A vertical carousel hangs its load on two masts, one at each end. Each mast has two upright hollow sections. This part finishes the top of a mast and gives the cabinet's roof something to hold on to.

- Uprights: 80 × 40 mm outside, their 80 mm sides in line, with 178 mm between them. Both are open at the top and can be cut to any length.
- Roof: a 3 mm steel plate lies on top. It has two 9 mm holes on the uprights' centreline, 45 mm either side of the mast's middle, for M8 bolts.
- Only the upper side can be reached once the roof is on.
- The part keeps the uprights at their distance, and the roof from shifting or lifting. It carries none of the stored load.
- Indoors, dry. 600 a year.

The roof's bolts sit between the uprights, where there is nothing to screw into, and no spanner gets underneath. So one flat bar spans both uprights and carries the threads itself.

It is 338 × 40 mm, which is 80 + 178 + 80 by the uprights' depth, so it closes both open ends and can be welded round them. The thickness follows from the thread: 8 mm gives an M8 bolt one diameter of engagement. A bolt 12 mm long passes the 3 mm roof plate, fills the thread and stands out by 1 mm into free space.

S235 is enough, as the part only ties and locates. It is laser-cut with 2 mm corners, and the two holes at ±45 mm are drilled and tapped afterwards. A folded bracket with weld nuts would do the same with more pieces.

CAD program (build123d, mm):

```python
"""Mast cap."""

from build123d import *

MAST_W = 80
MAST_D = 40
MAST_GAP = 178
MAST_HALF = MAST_GAP / 2 + MAST_W
CAP_T, CAP_BOLTS = 8, 45
w = 2 * MAST_HALF
h = MAST_D
t = CAP_T
holes = [(side * CAP_BOLTS, 0, 8) for side in (-1, 1)]
radius = 2

with BuildPart() as part:
    with BuildSketch():
        RectangleRounded(w, h, radius) if radius else Rectangle(w, h)
        for x, y, d in holes:
            with Locations((x, y)):
                Circle(d / 2, mode=Mode.SUBTRACT)
    extrude(amount=t)

result = part.part
```
